This part closes the inboard side of a wheel with a motor inside, and turns with it round a fixed 20 mm axle. Distances are from the hub's open face, plus into the wheel.

- Hub: 128 mm outside, 116 mm bore, six M3 threads on a 122 mm circle.
- Bearing 20 × 32 × 7 mm, from −1 to +6. The other bearing is centred at +50.5, and the tyre at +24 bears up to 230 N.
- Lip seal 20 × 30 × 5 mm, inboard of the bearing.
- Encoder ring, bore 42 mm, from +3 to +6. Fixed electronics start at +6.5, and the heads of their two screws, 62 mm apart, at +4.5.
- Brake disc, from −17 to −12, with a 40.2 mm bore and two flats 36.1 mm apart. It passes 8 N m. The brake's housing starts at −8 and has a 44 mm bore down to −21, where its magnet begins. Its hand release comes closer, to −6, between 40 and 56 mm from the axis.

Dusty indoor floors. 400 a year.

Bearing, encoder ring and hub must share one axis, so I turn the lid from 6061 aluminium and cut spigot, encoder boss and bearing seat in one chucking. The bearing takes 230 × 26.5 / 48 = 127 N, which aluminium bears easily. Its seat is 32.03 mm, a slip fit: the outer ring turns under the load and would creep, so retaining compound holds it.

The disc is 4 mm thick. A 3 mm spigot of 115.88 mm centres it in the hub with 0.12 mm of play, and six 3.4 mm holes take the screws. Inside, a 42 mm boss ends at +6, clear of the electronics, and carries the encoder ring.

Outside, a 40 mm nose reaches to −20, 1 mm short of the brake's magnet. The seal sits in its end, from −20 to −15. Two milled flats, 36 mm apart and 10 mm long, drive the disc; 3 mm of wall remains between them and the seal. A 26 mm throat leaves a shoulder for the bearing and clears the axle. The lid is anodised, with the seats masked.

CAD program (build123d, mm):

```python
"""Hub lid."""

from build123d import *

hub_d = 128
magnet_d = 116
hub_screw_r, hub_screw_count = 61, 6
lid_t, lid_spigot_l, lid_boss_d, lid_boss_l, nose_d, nose_l, nose_flats, nose_flat_l = 4, 3, 42, 6, 40, 20, 36, 10
seal_d, seal_w, inner_bearing_z = 30, 5, -1
bond = 0.03
spigot_play = 0.12
CLEAR = {2.5: 2.9, 3: 3.4, 4: 4.5, 5: 5.5, 6: 6.6, 8: 9}
BEARINGS = {6000: (10, 26, 8), 6003: (17, 35, 10), 6804: (20, 32, 7), 6902: (15, 28, 7)}
BASE = (Align.CENTER, Align.CENTER, Align.MIN)
TOP = (Align.CENTER, Align.CENTER, Align.MAX)


def pair(dx, dy, x=0, y=0):
    return [(x + i * dx / 2, y + i * dy / 2) for i in (-1, 1)]


def ring(radius, count, start=0):
    return [tuple(Vector(radius, 0).rotate(Axis.Z, start + 360 * i / count))[:2] for i in range(count)]


def outline(plane, points, r=0):
    """A closed polygon; a third number in a point is the radius of that corner."""
    with BuildSketch(plane) as sketch:
        with BuildLine():
            Polyline(*[p[:2] for p in points], close=True)
        make_face()
        for p in points:
            if radius := p[2] if len(p) > 2 else r:
                fillet(sketch.vertices().sort_by_distance((*p[:2], 0))[0], radius)
    return sketch.sketch


def half_section(*points):
    """The section (radius, z) of a turned piece."""
    return outline(Plane.XZ, points)


def holes(plane, points, d, depth):
    """Holes that go into the piece from plane, against its z."""
    with Locations(plane), Locations(*points):
        Cylinder(d / 2, depth, align=TOP, mode=Mode.SUBTRACT)


def seat(bearing):
    return BEARINGS[bearing][1] + bond, BEARINGS[bearing][2]


def level(z):
    return Plane.XY.offset(z)


seat_d, _ = seat(6804)
spigot_r, throat_r = (magnet_d - spigot_play) / 2, 13
with BuildPart() as lid:
    revolve(half_section((nose_d / 2 - 0.5, -nose_l), (nose_d / 2, 0.5 - nose_l), (nose_d / 2, -lid_t), (hub_d / 2, -lid_t), (hub_d / 2, 0), (spigot_r, 0),
                         (spigot_r, lid_spigot_l - 0.5), (spigot_r - 0.5, lid_spigot_l), (lid_boss_d / 2, lid_spigot_l), (lid_boss_d / 2, lid_boss_l - 0.5), (lid_boss_d / 2 - 0.5, lid_boss_l),
                         (seat_d / 2 + 0.5, lid_boss_l), (seat_d / 2, lid_boss_l - 0.5), (seat_d / 2, inner_bearing_z), (throat_r, inner_bearing_z),
                         (throat_r, seal_w - nose_l), (seal_d / 2, seal_w - nose_l), (seal_d / 2, 0.5 - nose_l), (seal_d / 2 + 0.5, -nose_l)), Axis.Z)
    with Locations(level(-nose_l)), Locations(*pair(0, nose_flats + 10)):  # flats that drive the brake disc
        Box(nose_d, 10, nose_flat_l, align=BASE, mode=Mode.SUBTRACT)
    holes(Plane.XY, ring(hub_screw_r, hub_screw_count), CLEAR[3], lid_t)

result = lid.part
```
